Design the bracket that joins one arm of a heavy drone to its body. The datum is the arm's axis and the plane where the body ends, 222 mm from the aircraft's centre.

The arm is a 30 × 52 mm tube with 5 mm corners. It starts 36 mm inside that plane and has sleeves for two M5 cross bolts 9 and 26 mm outside it; its motors push up with 170 N, 542 mm out, and their leads leave by the tube's inner end. The body plates lie 75 mm below and 99 mm above the axis. At each, a block behind the bracket's face offers M4 threads 20 mm either side, 5 mm from the plate. Side panels lie on a plane 13.6 mm inside the datum, with 2.2 mm tapping screws 45 mm either side and 10 mm from each plate. A plate with two motor controllers, which need cooling, meets the bracket 37 mm inside the datum with M3 screws 29.6 mm above and below the axis. We need 160 a year.

One milled piece of 6061-T6 carries the arm's moment and draws heat from the controllers. At 160 a year milling needs no mould, and every pocket opens inward, outward or downward for the cutter.

The socket is 72 mm long and holds 71 mm of tube with 0.2 mm of play. Under load the tube bears on the socket's ends with 170 × 507 / 71 = 1,200 N at the inner one. The bolts, 17 mm apart, have too much play to take the moment first; alone they would see about 5,200 N each. Both sit in the nose, 35 mm long, where a key reaches them from outside.

Behind the nose a hat section 58 mm wide with 2 mm walls spans the full 174 mm between the plates. Its wings give the panels a flat seat and widen to 100 mm at top and bottom, only where the panel screws go. Pockets above and below the tube lighten the nose and leave outer walls of 2 to 3 mm.

CAD program (FreeCAD, mm):

```python
"""Corner bracket."""

import FreeCAD as App
import Part
from FreeCAD import Vector

PITCH = {2.5: 0.45, 3: 0.5, 4: 0.7, 5: 0.8}
CLEAR = {3: 3.4, 4: 4.5}
LEAD_IN, EDGE_BREAK = 0.5, 0.3
FLOOR = 4
BODY_Z, BAY = 352, 174          # underside of the body, and the room between its plates
BAY_Z = BODY_Z + FLOOR
TOP_Z = BAY_Z + BAY
PANEL_SCREW_Y, PANEL_SCREW_Z = 45, 10                       # from an arm's axis, and from each body plate
FACE_WIDE = 58
WING_WIDE = 81
WING_BACK = 13.6
BRACKET_WALL = 2
WING_EAR, WING_PILOT = (100, 18), 1.75                      # behind the panels
NOSE_OUT, NOSE_WIDE, NOSE_UP, NOSE_DOWN = 35, 40, 58, 46
SOCKET_IN, SOCKET_HIGH, SOCKET_PLAY = 37, 66, 0.2
CLEAT = (18, 52, 10)
FACE_SCREW_Y = 20
ROOT_BOLTS = (9, 26)                                        # both in the nose, where a key reaches them from outside
ESC_PLATE_SCREW_Z = 29.6
ARM_Z = 431
ARM_HIGH = 52
ARM_WIDE = 30
ARM_CORNER = 5
X = Vector(1, 0, 0)
Y = Vector(0, 1, 0)
Z = Vector(0, 0, 1)


def block(x, z, long, wide, high):
    """A box from x and z up, centred across y."""
    return Part.makeBox(long, wide, high, Vector(x, -wide / 2, z))


def rounded(box, r, way):
    """A box with its edges along way rounded."""
    edges = [e for e in box.Edges
             if (e.Vertexes[1].Point - e.Vertexes[0].Point).cross(way).Length < 1e-6]
    return box.makeFillet(r, edges)


def drill(d, depth, place, way):
    """A hole into a face whose normal is way."""
    return Part.makeCylinder(d / 2, depth, place, way * -1)


def tap(d, depth, place, way):
    """A blind thread, drilled three pitches deeper."""
    return [drill(d, depth, place, way),
            drill(d - PITCH[d], depth + 3 * PITCH[d], place, way)]


low, high = BAY_Z - ARM_Z, TOP_Z - ARM_Z
back = WING_BACK + BRACKET_WALL

# hat section between the body plates
hat = block(-back, low, back, FACE_WIDE, BAY)
hat = hat.cut(block(-back - BRACKET_WALL, low - 1, back, FACE_WIDE - 2 * BRACKET_WALL, BAY + 2))
hat = hat.makeChamfer(EDGE_BREAK, [e for e in hat.Edges if e.CenterOfMass.x > -0.01])

# the panels lie on these, and are screwed to their ears
wings = block(-back, low, BRACKET_WALL, WING_WIDE, BAY)
wings = wings.multiFuse([block(-back, z, BRACKET_WALL, *WING_EAR)
                         for z in (low, high - WING_EAR[1])]).removeSplitter()
wings = wings.makeFillet(6.5, [e for e in wings.Edges
                               if abs(e.Length - BRACKET_WALL) < 0.01
                               and abs(abs(e.CenterOfMass.y) - WING_WIDE / 2) < 0.01
                               and low + 1 < e.CenterOfMass.z < high - 1])
wings = wings.cut(block(-back - 1, low - 1, BRACKET_WALL + 2, FACE_WIDE - 2 * BRACKET_WALL, BAY + 2))
wings = wings.cut([drill(WING_PILOT, BRACKET_WALL, Vector(-back + BRACKET_WALL, s * PANEL_SCREW_Y, z), X)
                   for s in (-1, 1) for z in (low + PANEL_SCREW_Z, high - PANEL_SCREW_Z)])

# nose
nose = rounded(block(0, -NOSE_DOWN, NOSE_OUT, NOSE_WIDE, NOSE_UP + NOSE_DOWN), 3, X)

# socket, with a web to each wall of the hat
socket = rounded(block(-SOCKET_IN, -SOCKET_HIGH / 2, SOCKET_IN, NOSE_WIDE, SOCKET_HIGH), 3, X)
web = block(-back, -SOCKET_HIGH / 2 - 7, back, FACE_WIDE - BRACKET_WALL, SOCKET_HIGH + 14)
web = web.cut([rounded(block(-back - 1, z, back + 2, FACE_WIDE - 2 * BRACKET_WALL, 28), 7, X)
               for z in (-SOCKET_HIGH / 2 - 28, SOCKET_HIGH / 2)])

part = hat.multiFuse([wings, nose, socket, web]).removeSplitter()

# pocket in the nose
part = part.cut(rounded(block(-back, SOCKET_HIGH / 2 + 1, back + NOSE_OUT - 3,
                              NOSE_WIDE - 4, NOSE_UP - SOCKET_HIGH / 2 - 3), 7, X))

# pocket under the nose
part = part.cut(rounded(block(2, -NOSE_DOWN, NOSE_OUT - 4, NOSE_WIDE - 6,
                              NOSE_DOWN - ARM_HIGH / 2 - 3), 5.5, Z))

arm_wide, arm_high = ARM_WIDE + SOCKET_PLAY, ARM_HIGH + SOCKET_PLAY
part = part.cut(rounded(block(-SOCKET_IN, -arm_high / 2, 2 * SOCKET_IN, arm_wide, arm_high),
                        ARM_CORNER - 0.5, X)).removeSplitter()
part = part.makeChamfer(LEAD_IN, [e for e in part.Edges
                                  if abs(e.CenterOfMass.x - NOSE_OUT) < 0.01
                                  and abs(e.CenterOfMass.y) < arm_wide / 2 + 0.1
                                  and abs(e.CenterOfMass.z) < arm_high / 2 + 0.1])

holes = [drill(5.2, NOSE_WIDE, Vector(x, NOSE_WIDE / 2, 0), Y) for x in ROOT_BOLTS]
holes += [drill(CLEAR[4], BRACKET_WALL, Vector(0, s * FACE_SCREW_Y, z), X)
          for s in (-1, 1) for z in (low + CLEAT[2] / 2, high - CLEAT[2] / 2)]
for s in (-1, 1):
    holes += tap(3, 8, Vector(-SOCKET_IN, 0, s * ESC_PLATE_SCREW_Z), X * -1)
for hole in holes:
    part = part.cut(hole)

result = part.removeSplitter()
Part.show(result)
```
